Operators coil the machine's supply cable when they move it, and it needs a place to hang. The cable is 9 mm thick and makes five turns, which should lie side by side and not slip off when the machine rolls over a sill. The place is the flat, upright back of a cover made of 1.5 mm stainless sheet. The turns hang from a level 50 below the cover's top edge; below that level there are 220 mm of free sheet. Count on 150 N downward, 60 out from the sheet. People walk past, so leave no sharp end. It is wet daily, and we need 25 a year.

The thin sheet is the weak partner here. With 150 N at 60 mm, the hook tries to tear itself out with 9 N m, and a rod welded on by its end alone would buckle the cover. So the rod turns down for a leg of 80. Below the bend, 65 of it lie along the sheet, which spreads the moment into a push and pull of roughly 140 N.

I bend it from 10 mm round bar in 304. The bend at the leg sees 150 × 55 / 98 = 84 MPa. A rod of 6 mm would have about a fifth of the section modulus and would yield.

Between its two bends the bar is level for 51 mm, room for five turns of 9 with 6 to spare. The tip turns up and stands 21 above the bar, more than two cable thicknesses, so turns that bounce stay on. Both bends have a centre-line radius of 15, gentle on rod and cable, and the ends are chamfered.

The model, in build123d:

```python
"""Cable hook. Its leg is welded along the cover's back.
x counts out from the sheet, z up from the level bar's axis, which is 5 below the level that the turns hang from."""

from build123d import *

HOOK_D = 10
HOOK_L = 86
HOOK_LEG = 80
HOOK_RISE = 26
HOOK_BEND = 15
d = HOOK_D
corners = [(HOOK_D / 2, 0, -HOOK_LEG), (HOOK_D / 2, 0, 0), (HOOK_L, 0, 0), (HOOK_L, 0, HOOK_RISE)]
radius = HOOK_BEND

with BuildPart() as rod:
    with BuildLine() as path:
        FilletPolyline(*corners, radius=radius)
    with BuildSketch(Plane(corners[0], z_dir=Vector(corners[1]) - Vector(corners[0]))):
        Circle(d / 2)
    sweep(path=path.wire())
    chamfer(rod.faces().filter_by(GeomType.PLANE).edges(), 0.5)

result = rod.part
```
